The bottom cover closes the electronics end of a micro servo used in wet grass. Measured from its underside and the case centre, it meets a 23 x 11.8 mm metal case at z = 6.4 mm; that case has a 21 x 9.8 mm opening with cut corners, its seam face has a 22.2 x 11 mm rebate 0.43 mm deep round that opening, and a 0.5 mm cord in the seam must be squeezed to 0.43 mm round a 20.94 x 9.74 mm rim.

A 0.8 mm circuit board lies at z = 2.1, with parts and solder joints below it. Its socket, 6 mm wide and 3.5 mm high, fills z = 2.9 to 6.4 and stands 2.4 mm out of the -x end. The motor, a 10 mm can measuring 8 mm over its flats (across the case), has its axis at x = 4.65 and reaches down to z = 3; a 10 x 8 mm insulator, 0.1 mm thick, parts it from the board, and its tabs pass through to z = 1.5. The socket takes the push of a plug and must be sealed. Four 1 mm screws at (±9.7, ±4.1) clamp the case from below, their heads (1.9 x 0.83 mm) bearing at z = 1.3 over 1 x 0.3 mm O-rings. Annual need: 20,000.

A moulding in PA6-GF30 suits a shape full of small seats, none of which locates a gear. It parts at the seam and has 0.6° of draft.

Lips 0.8 mm high enter the metal case with 0.1 mm play per side. The raised rim inside the cord is 0.43 mm high and separates the cord from the screws. The floor is 1 mm thick, leaving 1.1 mm under the board for joints. A ledge supports the board under the socket.

The socket's notch is 6.06 mm wide, so its lands hold the socket closely. A groove between them leaves 0.2 mm at the sides and underneath for sealant. Corner notches sink the screw heads above the underside. Each O-ring lies in a 0.25 mm deep gland, which squeezes its 0.3 mm cord by 17 %.

CAD program (CadQuery, mm):

```python
"""Bottom cover. Origin in the middle of the underside. The mould parts at the seam."""

import math
import cadquery as cq

CASE_L, CASE_W, CASE_R = 23, 11.8, 1
LOWER_SEAM = 6.4
WALL = 1
DRAFT = 0.6
EDGE_R = 0.3
LIP_H, LIP_PLAY, SEAT_PLAY, LEAD_IN = 0.8, 0.1, 0.03, 0.2  # locating lips: height, and play in the metal case; SEAT_PLAY sets the seam ring's rim that much further in than WALL
CORNER_CUT = 2.85  # default cut of a room's corners, to pass the screws; this cover's room takes BOTTOM_CUT instead
SCREW_X = 9.7
SCREW_Y = 4.1
SCREW_HOLE = 1.1
SCREWS = [(sx * SCREW_X, sy * SCREW_Y) for sx in (-1, 1) for sy in (-1, 1)]
SEAL_LAND, SEAL_RIM, SEAL_DEPTH = 0.4, WALL + SEAT_PLAY, 0.43  # a seam ring's groove lies between a land outside and a rim that walls the screws off
BOTTOM_R, NOTCH_R, NOTCH_H = 1.6, 1.25, 1.3
BOTTOM_WALL, NOTCH_WALL, LEDGE_X, SIDE_LIP_L, END_LIP_L = 1.5, 0.8, -8.9, 12.5, 2
BOTTOM_CUT = 2.5  # its room's corners stand clear of the motor's can and the insulator
HEAD_GLAND_D = 1.68
HEAD_GLAND_H = 0.25
POCKET_R = 1.6
SOCKET_W = 6
SOCKET_H = 3.5
SOCKET_L = 6
SOCKET_PROUD = 2.4
SOCKET_PLAY, SEALANT = 0.03, 0.2  # the notch's lands hold the socket; a groove between them takes neutral-curing silicone sealant
SOCKET_X, SOCKET_Z = -CASE_L / 2 - SOCKET_PROUD, LOWER_SEAM - SOCKET_H
BOARD_T = 0.8
BOARD_Z = SOCKET_Z - BOARD_T
ON_BASE, FORWARD = (True, True, False), (False, True, False)


def level(z):
    return cq.Workplane("XY", origin=(0, 0, z))


def under(z):
    """The same level, looking down."""
    return cq.Workplane(cq.Plane(origin=(0, 0, z), xDir=(1, 0, 0), normal=(0, 0, -1)))


def case_outline(inset=0.0, radius=CASE_R):
    return cq.Sketch().rect(CASE_L - 2 * inset, CASE_W - 2 * inset).vertices().fillet(radius).reset()


def seal_outline(inset):
    """Runs round the four screws."""
    return case_outline(inset, CASE_L / 2 - SCREW_X - inset)


def room_corners(inset, cut=CORNER_CUT):
    """An octagon that passes inside the four screws."""
    x, y = CASE_L / 2 - inset, CASE_W / 2 - inset
    cut -= (inset - WALL) * (2 - math.sqrt(2))
    return [(x, cut - y), (x, y - cut), (x - cut, y), (cut - x, y), (-x, y - cut), (-x, cut - y), (cut - x, -y), (x - cut, -y)]


def room_outline(inset, radius=POCKET_R, cut=CORNER_CUT):
    corners = room_corners(inset, cut)
    outline = cq.Sketch().polygon(corners + corners[:1])
    if radius:
        outline = outline.vertices().fillet(radius).reset()
    return outline


cover = (
    under(LOWER_SEAM)
    .placeSketch(case_outline())
    .extrude(LOWER_SEAM, taper=DRAFT)
    .faces("<Z")
    .edges()
    .fillet(BOTTOM_R)
)

# Rim of the seam ring, and lips along the sides and the far end
rim = LOWER_SEAM + LIP_H
lips = (
    level(LOWER_SEAM)
    .box(SIDE_LIP_L, CASE_W - 2 * (WALL + LIP_PLAY), LIP_H, centered=ON_BASE)
    .union(level(LOWER_SEAM).box(CASE_L - 2 * (WALL + LIP_PLAY), END_LIP_L, LIP_H, centered=ON_BASE))
)
cover = (
    cover.union(level(LOWER_SEAM).placeSketch(seal_outline(SEAL_RIM)).extrude(SEAL_DEPTH))
    .union(lips)
    .faces(">Z")
    .edges()
    .chamfer(LEAD_IN)
)

# Room, with bosses over the corner notches and a ledge for the board under the socket, all clear of the solder joints
room = (
    under(rim)
    .placeSketch(room_outline(BOTTOM_WALL, 1, BOTTOM_CUT))
    .extrude(rim - WALL, taper=DRAFT)
    .faces("<Z")
    .edges()
    .fillet(EDGE_R)
    .cut(level(0).pushPoints(SCREWS).circle(NOTCH_R + NOTCH_WALL).extrude(BOARD_Z - LIP_PLAY))
)
ledge = cq.Workplane(origin=(WALL - CASE_L / 2, 0, WALL)).box(
    CASE_L / 2 - WALL + LEDGE_X, SOCKET_W / 2, BOARD_Z - WALL, centered=FORWARD
)
cover = cover.cut(room).union(ledge)

# Notch for the socket, and the sealant's groove round it
notch = cq.Workplane(origin=(SOCKET_X, 0, SOCKET_Z)).box(
    SOCKET_L + 1, SOCKET_W + 2 * SOCKET_PLAY, rim, centered=FORWARD
)
groove = cq.Workplane(origin=(SEAL_LAND - CASE_L / 2, 0, SOCKET_Z - SEALANT)).box(
    SEAL_RIM - SEAL_LAND, SOCKET_W + 2 * SEALANT, rim, centered=FORWARD
)
cover = cover.cut(notch).cut(groove)

# Corner notches for the screw heads, glands of their O-rings, screw holes
corner_notches = (
    level(0)
    .pushPoints([(x + math.copysign(NOTCH_R, x), y + math.copysign(NOTCH_R, y)) for x, y in SCREWS])
    .box(4 * NOTCH_R, 4 * NOTCH_R, NOTCH_H, centered=ON_BASE)
    .edges("|Z")
    .fillet(NOTCH_R)
)
cover = (
    cover.cut(corner_notches)
    .cut(level(NOTCH_H).pushPoints(SCREWS).circle(HEAD_GLAND_D / 2).extrude(HEAD_GLAND_H))
    .cut(level(NOTCH_H).pushPoints(SCREWS).circle(SCREW_HOLE / 2).extrude(rim))
)

result = cover
```
